A robot arm's base has an opening in its side, because the motor that turns the arm stands partly outside the wall. This part closes the opening and carries off motor heat.

Datum: the middle of the opening on the base's flat face, x up, y across.
- Opening 146 mm high, 66 mm wide. The face runs from x = -85 to +84 and is 94 mm wide.
- M4 threads in the face at x = -77, -15 and +67, each at y = ±40.
- The motor is 60 mm square and stands 25 mm out of the face. Belt tensioning moves it 1.5 mm either way.
- A soft heat pad, 42 × 34 × 10 mm, goes between motor and part and should touch at every setting.
- A 2 mm foam gasket lies on the face, to be squeezed to 1.4 mm however hard the screws are tightened.
- Hosed daily with cleaning agents; IP67.
- 400 a year.

The part must be a deep, tight lid that conducts heat, so plastic is out. At 400 a year a sand pattern is cheaper than a die, and A356 pours well in thin walls.

The cup is 168 × 94 mm and 36 mm deep, with walls and crown of about 4 mm and 1.5° of draft. The two corners above the top screws are solid, about 11 × 16 mm; the foundry must feed or chill them, or they may shrink porous. On its gasket, the inside of the crown lies 33.4 mm from the base. That alone would leave 8.5 mm for the 10 mm pad at the motor's middle setting, and 7 to 10 mm over its travel. At the inner end the pad would only just touch, and casting scatter could open a gap there. So the crown is thickened inward by 1.5 mm over 46 × 38 mm at its middle. That leaves 5.5 to 8.5 mm and squeezes the pad by 1.5 to 4.5 mm, enough to take up 1 mm of scatter.

Six grooves run down the outside to the screws. They keep the screws short, let water drain and leave the inside closed. The metal under each head is 7 mm thick above the rim. Round each hole a 7 mm land stands 1.4 mm below the rim and meets the base metal to metal, which sets the gasket's squeeze. Only the rim, the lands, the screw seats and their holes are machined.

The part in CadQuery (millimetres):

```python
"""Motor hood. Its rim lies on z = 0, which is 1.4 mm out from the base's face; x is up, and z points away from the base."""

import math
import cadquery as cq

LEFT, RIGHT = 1, -1
SIDES = (LEFT, RIGHT)
STOCK, DRAFT, PRINT = 2, 1.2, 12  # machining stock, draft, and how far a core stands out of its casting
COVER_WALL = 3.5
GASKET = 1.4
LAND = 7
RIM_STOCK = STOCK + GASKET
CLEAR = {3: 3.4, 4: 4.5, 5: 5.5, 6: 6.6, 8: 9}
NOTCH = 12
SIDE_HALF = 47
HOOD_HIGH = 168
HOOD_DEEP = 36
BOX_SEAT = 7  # thickness under the screw heads, above the rim
HEAT_SEAT = (46, 38, 1.5)  # where the crown is thicker inward, so that the heat pad is squeezed at every setting of the motor: length, width, rise


def both(*points):
    """Points and their images across the x axis."""
    return [(x, side * y) for x, y in points for side in SIDES]


HOOD_SCREWS = both((-77, 40), (-15, 40), (67, 40))


def discs(d, start, end):
    """Cylinders at the screws, from one height to another."""
    return cq.Workplane("XY", origin=(0, 0, start)).pushPoints(HOOD_SCREWS).circle(d / 2).extrude(end - start)


def grooved_cup(length, width, deep, screws, inset, back):
    """A rectangular cover with a groove down its side to each screw; with an inset, the room inside it."""
    bottom = -RIM_STOCK - inset
    cup = (
        cq.Workplane("XY", origin=(0, 0, bottom))
        .rect(length - 2 * inset, width - 2 * inset)
        .extrude(deep - back - bottom, taper=1.5)
        .edges("not <Z")
        .fillet(2.5 if inset else 5)
    )

    r = 5.3 + 0.85 * inset + deep / 48
    top = deep + 1
    floor = -2 * PRINT if inset else BOX_SEAT + STOCK
    sides = [p for p in screws if abs(p[0]) < length / 2 - NOTCH - 3 * inset]
    corners = [p for p in screws if p not in sides]

    # grooves that open to the side
    reach = 40 + 2 * r
    side_grooves = (
        cq.Workplane("XY", origin=(0, 0, top))
        .pushPoints([(x, y + math.copysign(reach / 2 - r, y)) for x, y in sides])
        .slot2D(reach, 2 * r, 90)
        .extrude(floor - top, taper=DRAFT)
    )

    # grooves that take the whole corner
    reach = 60
    corner_section = (
        cq.Sketch()
        .push([(x + math.copysign(reach / 2 - r, x), y + math.copysign(reach / 2 - r, y)) for x, y in corners])
        .rect(reach, reach)
        .reset()
        .vertices()
        .fillet(r)
    )
    corner_grooves = (
        cq.Workplane("XY", origin=(0, 0, top))
        .placeSketch(corner_section)
        .extrude(floor - top, taper=DRAFT)
    )
    return cup.cut(side_grooves).cut(corner_grooves)


def motor_hood_skin():
    return grooved_cup(HOOD_HIGH, 2 * SIDE_HALF, HOOD_DEEP, HOOD_SCREWS, 0, 0)


def motor_hood_room():
    wall = COVER_WALL + 0.5
    room = grooved_cup(HOOD_HIGH, 2 * SIDE_HALF, HOOD_DEEP, HOOD_SCREWS, wall, wall)
    # seat of the heat pad
    seat = (
        cq.Workplane("XY", origin=(0, 0, HOOD_DEEP))
        .placeSketch(cq.Sketch().rect(*HEAT_SEAT[:2]).vertices().fillet(3))
        .extrude(-wall - HEAT_SEAT[2], taper=DRAFT)
    )
    return room.cut(seat)


skin = motor_hood_skin()
room = motor_hood_room()

# gasket face, with a land standing out at each screw
rim = cq.Workplane("XY").box(HOOD_HIGH + 8, 2 * SIDE_HALF + 4, 10, centered=(True, True, False)).translate((0, 0, -10))
part = skin.cut(room).cut(rim).union(discs(LAND, -GASKET, 0))

# screw holes and screw seats
part = part.cut(discs(CLEAR[4], -GASKET, BOX_SEAT + 0.5))
part = part.cut(discs(9, BOX_SEAT, BOX_SEAT + STOCK))

result = part
```
